Distances run aft from the front face of the dry bearing.

- This part carries a motor's turning out of the dry hull of a robotic fish and swings the tail by a pin 8 mm off its axis.
- Coupling: 8 mm bore, ending at 0; one M4 set screw 7 mm ahead of it. The motor's own shaft ends 14 mm ahead.
- Dry bearing: 8 x 24 x 8 mm, from 0 to 8.
- Lip seal for a 10 mm shaft, from 8.5 to 15.5, slid on from the dry end.
- Wet bearing: 12 x 24 x 6 mm, from 31 to 37.
- Roller on the pin: 7 mm bore, 12 mm long, from 48 to 60, with 2 mm of float forward and 0.2 mm aft, kept on by an M4 screw and washer. The slotted slide round it comes as near as 46.7.
- 0.75 N m at 160 rpm, 1.1 N m peak; 342 N sideways on the roller when someone grabs the tail.
- Fresh water from the seal aft; 20 a year.

Seal, bearings and roller all need hard, true surfaces, and the aft half runs in water. So shaft, wheel and pin are cut from one bar of 420 stainless, hardened to 50 HRC and then ground. With no joint between them, nothing can work loose.

The diameters rise toward the tail: 8, 10, 12 mm. The seal slides over the flat with room to spare and rides up a 20° ramp to its track, and that track never has to pass through a tight bearing. A 15 mm shoulder meets the wet bearing's inner ring.

The wheel is 28 mm across and 8 mm thick, and ends at 46, 0.7 mm short of the slide. The pin is 6.95 mm across and 14.2 mm long, which gives the roller its float. The grab bends its root with 342 x 8 / 33 = 83 MPa, low for this steel. A 0.5 mm fillet eases the corner.

A flat 1 mm deep takes the set screw.

CAD program (OpenSCAD, mm):

```openscad
// Drive shaft. Shaft, wheel and off-centre crank pin are cut from one bar; the dry end lies on z = 0, and the dry bearing's front face on z = 12.5.

$fn = 96;
eps = 0.01;

BULKHEAD_S = 276;
BULKHEAD_T = 21;
WET_S = BULKHEAD_S + BULKHEAD_T;
BRACKET_PILOT_L = 2;
SHAFT_D = 8;
TRACK_D = 10;
SHAFT_FLAT = 1;
SHAFT_FLAT_L = 10;
SHAFT_S = 265.5;
SLIP = 0.03;
SHAFT_RAMP = 20;
DRY_BEARING = [8, 24, 8];
WET_BEARING = [12, 24, 6];
K5 = 0.005;
DRY_BEARING_S = BULKHEAD_S + BRACKET_PILOT_L;
LIP_L = 1;
WHEEL_D = 28;
WHEEL_T = 8;
SHOULDER_D = 15;
THROW = 8;
ROOT_R = 0.5;
CENTRE_D = 2.5;
ROLLER_BORE = 7;
ROLLER_L = 12;
ROLLER_FLOAT = [-0.2, 2];
RUN = 0.05;
CRANK_PIN_D = ROLLER_BORE - RUN;
CRANK_PIN_L = ROLLER_L + ROLLER_FLOAT[1] - ROLLER_FLOAT[0];
CRANK_THREAD = 8.5;
PIVOT_L = 18;
WHEEL_S = WET_S + PIVOT_L + LIP_L;
WET_BEARING_S = WET_S + PIVOT_L - WET_BEARING[2];
SHAFT_L = WHEEL_S + WHEEL_T - SHAFT_S;

// A round piece, from the (diameter, z) corners of its half section.
module turned(points) {
    rotate_extrude()
        polygon([for (p = points) [p[0] / 2, p[1]]]);
}

// Diameter, start and end of the drive shaft's ground lengths: for the coupling, the dry bearing, the seal and the wet bearing.
dry = DRY_BEARING_S - SHAFT_S;
wet = WET_BEARING_S - SHAFT_S;
seat_end = dry + DRY_BEARING[2] + 0.5;
rate = 2 * tan(SHAFT_RAMP);
rounds = [
    [SHAFT_D - SLIP, 1.5, dry - 0.5],
    [SHAFT_D + K5, dry - 0.5, seat_end],
    [TRACK_D - SLIP, seat_end + (TRACK_D - SHAFT_D) / rate, wet - (WET_BEARING[0] - TRACK_D) / rate],
    [WET_BEARING[0] + K5, wet, wet + WET_BEARING[2]]
];
wheel_z = WHEEL_S - SHAFT_S;

module shaft_and_wheel() {
    difference() {
        turned(concat(
            [[0, CENTRE_D / 2], [CENTRE_D, 0], [rounds[0][0] - 1.4, 0]],
            [for (r = rounds) for (z = [r[1], r[2]]) [r[0], z]],
            [[SHOULDER_D, wheel_z - LIP_L], [SHOULDER_D, wheel_z],
             [WHEEL_D - 1, wheel_z], [WHEEL_D, wheel_z + 0.5], [WHEEL_D, SHAFT_L], [0, SHAFT_L]]
        ));
        // Flat for the coupling
        translate([-SHAFT_D / 2, -SHAFT_D, -eps])
            cube([SHAFT_D, SHAFT_D / 2 + SHAFT_FLAT, SHAFT_FLAT_L + eps]);
    }
}

// Crank pin with its root fillet, standing on z = 0
module crank_pin() {
    turned(concat(
        [[0, -eps], [CRANK_PIN_D + 2 * ROOT_R, -eps]],
        [for (a = [270:-7.5:180]) [CRANK_PIN_D + 2 * ROOT_R * (1 + cos(a)), ROOT_R * (1 + sin(a))]],
        [[CRANK_PIN_D, CRANK_PIN_L], [0, CRANK_PIN_L]]
    ));
}

difference() {
    union() {
        shaft_and_wheel();
        translate([0, THROW, SHAFT_L])
            crank_pin();
    }
    // Thread hole in the crank pin
    translate([0, THROW, SHAFT_L + CRANK_PIN_L - CRANK_THREAD])
        cylinder(d = 4, h = CRANK_THREAD + eps);
}
```
